Every pivot of a small gripper has to do two things: hold a pair of 3 mm aluminium plates in line with each other, and let a 3 mm link with a 5 mm bore turn below them and another above. The plates have matching 5 mm reamed holes. An M3 screw with a 7 mm washer comes from below and a flanged lock nut closes the top; neither may clamp the links. Above the plates the link runs on a loose washer 1 mm thick. A link pulls with up to 60 N. There are eight pivots in each gripper, so 8,000 pieces a year, and they run dry in classrooms.

One turned piece can be dowel, spacer and journal at once. Brass C360 suits it: it runs dry on aluminium and is quick to turn at 8,000 a year.

The middle 6 mm is 5.03 mm across and is pressed through both plates, 0.03 mm tight, which lines them up. An 8 mm flange, 1 mm thick, stops it against the lower plate and gives the lower link a face to run on. The journals at both ends are 4.95 mm, so the links turn with 0.05 mm of play. At 60 N the pressure is 60 / (4.95 × 3) = 4 MPa.

The ends stand 0.2 mm proud of the lower link and 0.4 mm proud of the upper one, so screw and nut tighten on the bush and not on the links. The lowest 6 mm is tapped M3, which lets the screw hold the lower link before the upper one is fitted. The rest is bored to 3.2 mm.

The model, in build123d:

```python
"""Pivot bush. The origin lies between the two plates."""

from build123d import *

PLATE = 3
CLEAR_M3 = 3.2
LEAD_IN = 0.3  # chamfer on the bush's two ends
BUSH_D, BUSH_SEAT_D, BUSH_FLANGE_D, BUSH_FLANGE_T, BUSH_TAP = 4.95, 5.03, 8, 1, 6
LOWER_END_PLAY, UPPER_END_PLAY = 0.2, 0.4
BUSH_BOTTOM, BUSH_TOP = -2 * PLATE - BUSH_FLANGE_T - LOWER_END_PLAY, 2 * PLATE + BUSH_FLANGE_T + UPPER_END_PLAY
ON_FLOOR = (Align.CENTER, Align.CENTER, Align.MIN)
HANGING = (Align.CENTER, Align.CENTER, Align.MAX)

with BuildPart() as bush:
    Cylinder(BUSH_D / 2, BUSH_TOP, align=ON_FLOOR)
    Cylinder(BUSH_D / 2, -BUSH_BOTTOM, align=HANGING)
    chamfer(bush.edges().filter_by(GeomType.CIRCLE), LEAD_IN)
    Cylinder(BUSH_SEAT_D / 2, 2 * PLATE)
    with Locations((0, 0, -PLATE)):
        Cylinder(BUSH_FLANGE_D / 2, BUSH_FLANGE_T, align=HANGING)
    Hole(3 / 2)  # M3
    with Locations((0, 0, BUSH_TOP)):
        Hole(CLEAR_M3 / 2, BUSH_TOP - BUSH_BOTTOM - BUSH_TAP)

result = bush.part
```
